On a two-step corkscrew this prop stands on the bottle's lip for the second lift, and carries 350 N in compression.

Datum: rivet centre; x toward the lip, y toward the outer back, z from mid-plane, mm.
- Turns on a 3 mm shank between shoulders at z = ±4.3. The handle's faces are at ±2.5; a wave washer on each side wants a 0.6 gap.
- Stands on the lip 56.5 from the rivet. The neck is 27 to 30 outside.
- An outer lever on the same rivet has ears inside at z = ±4.45. From x = 6 to 13 it steps out to walls inside at z = ±6.2, which run as far as x = 38, and its back is inside at y = 7.2. It swings 5° inward and needs a stop each way. Its tongue, top face y = 8.4, reaches x = 46.4.
- Holds a 0.7 mm wire spring at each side, x = 11.5 to 31.
- Grips the handle a little more when folded.
- Width 17 at most; 100,000 a year.

The outer lever has to sink into this one, so it can't be a full channel. It is a short channel, the foot, on two slim arms, folded from 1.2 mm stainless 420 in a progressive die and hardened to 42 HRC.

The ears fill the space from z = 3.1 to 4.3. The arms then step out to leave 0.3 mm inside the outer lever, and beyond it the foot widens to 14.8 mm. The foot's back is the tongue's rest stop. Notches in its walls stand on the lip 56.5 mm out, and the back runs on to x = 64.3, outside the neck.

Each arm has two tabs leaning in at 40°. The near one locates the spring, and the outer lever's back lands on the far one after 5°. Just beyond that tab the arm is only 3.6 mm deep and the load passes 2.3 mm from its middle: 175 N gives nearly 200 MPa in the lever's plane, which is easy for this steel.

A dimple on each ear stands 0.64 mm into the 0.6 mm gap, and rubs on the handle when folded.

The part in CadQuery (millimetres):

```python
"""Long lever."""

from math import cos, radians, sin
import cadquery as cq

LINER_T = 1.5
CORE_T = 2
STACK = CORE_T / 2 + LINER_T
PLAY = 0.1
LEVER_RIVET_D = 3
SHEET, BEND_R, LEVER_W, ARM_TOP = 1.2, 1.8, 14.8, 2.4
SIDE_PLAY = 0.3  # between the two levers
WASHER_GAP = 0.6
EAR_HOLE = LEVER_RIVET_D + 2 * PLAY
DIMPLE_AT, DIMPLE_D, DIMPLE_H = (5, -1.6), 1.7, WASHER_GAP + 0.04
WALL_Z = (LEVER_W - SHEET) / 2  # middle planes of walls, arms and ears
ARM_Z = WALL_Z - SHEET - SIDE_PLAY
SHOULDER_Z = STACK + WASHER_GAP + SHEET
INNER_EAR_Z = SHOULDER_Z - SHEET / 2
BACK_HALF = LEVER_W / 2 - SHEET - BEND_R
SHORT_FOLD = 5.4  # where the wall turns into the back
LONG_FOLD = SHORT_FOLD + SHEET
LONG_CRANKS = [(8.1, INNER_EAR_Z), (12.8, ARM_Z), (38.2, ARM_Z), (41, WALL_Z)]
LONG_ENDS = [(41.7, 57.6), (42.4, 61), (43.2, 63.4), (43.7, 64.3)]
EAR = [(0.5, 4.9, 5), (-5, 4.3, 4.2), (-4.4, -5, 4.4), (8, -3.8, 20), (15, -2.6, 20)]
THROAT = (6.2, ARM_TOP, 6)
RECESS_Y = 1.4  # the arm is cut lower round its far tab, to give the bend room
LONG_WALL = [(LONG_ENDS[0][0], LONG_FOLD, 0), (38.6, 4.6, 1), (36.9, 4.4, 0.6), (36.4, RECESS_Y, 1.5), (29.4, RECESS_Y, 0.6), (29, ARM_TOP, 0.5),
             THROAT, *EAR, (37.5, -2.2, 4), (44, 1.2, 12), (56.7, 1.2, 0.7), (56.1, 6, 0.6), (LONG_ENDS[0][1], LONG_FOLD, 0)]
TABS, TAB_W, TAB_ANGLE = [(16.8, ARM_TOP), (32.4, RECESS_Y)], 3, 40


def profile(corners):
    points = [corner[:2] for corner in corners]
    sketch = cq.Sketch().polygon([*points, points[0]])
    for x, y, radius in corners:
        if radius:
            sketch = sketch.vertices(cq.selectors.NearestToPointSelector((x, y, 0))).fillet(radius).reset()
    return sketch


def bent_strip(bends):
    """The edge view of a sheet that runs along x through the given bends."""
    points = [(-10, bends[0][1]), *bends, (70, bends[-1][1])]
    path = cq.Wire.makePolygon([cq.Vector(x, -LEVER_W, z) for x, z in points])
    return path.fillet(BEND_R + SHEET / 2).offset2D(SHEET / 2)[0]


def channel(wall, cranks, ends, fold, hole):
    """A back with two folds and two cranked walls."""
    outline = profile(wall).circle(hole / 2, mode="s")
    half = (
        cq.Workplane("XZ").add(bent_strip(cranks)).toPending().extrude(-2 * LEVER_W)
        .intersect(cq.Workplane("XY").placeSketch(outline).extrude(LEVER_W))
    )
    sections = []
    for i, (x0, x1) in enumerate(ends):
        turn = radians(90 * i / (len(ends) - 1))
        plane = cq.Plane(origin=(0, fold, BACK_HALF), xDir=(1, 0, 0), normal=(0, -cos(turn), sin(turn)))
        sections.append(cq.Workplane(plane).moveTo(x0, BEND_R).rect(x1 - x0, SHEET, centered=False).val())
    back = cq.Workplane("XY", origin=(x0, fold + BEND_R, 0)).box(x1 - x0, SHEET, BACK_HALF, centered=False)
    half = half.union(cq.Workplane(obj=cq.Solid.makeLoft(sections))).union(back)
    return half.mirror("XY", union=True)


part = channel(LONG_WALL, LONG_CRANKS, LONG_ENDS, LONG_FOLD, EAR_HOLE)

for x, y in TABS:
    tab = (
        cq.Workplane("XZ", origin=(x, y, -ARM_Z))
        .rect(TAB_W, SHEET)
        .revolve(TAB_ANGLE, (0, BEND_R + SHEET / 2, 0), (1, BEND_R + SHEET / 2, 0))
        .faces(">Y").workplane(centerOption="CenterOfMass")
        .rect(TAB_W, SHEET)
        .extrude(SHEET)
    )
    part = part.union(tab).union(tab.mirror("XY"))


def dimple(z, side):
    return cq.Workplane(obj=cq.Solid.makeCone(
        DIMPLE_D / 2 + DIMPLE_H, DIMPLE_D / 2, DIMPLE_H,
        cq.Vector(*DIMPLE_AT, side * z), cq.Vector(0, 0, -side),
    ))


for side in (-1, 1):
    part = part.union(dimple(SHOULDER_Z - SHEET, side)).cut(dimple(SHOULDER_Z, side))

result = part
```
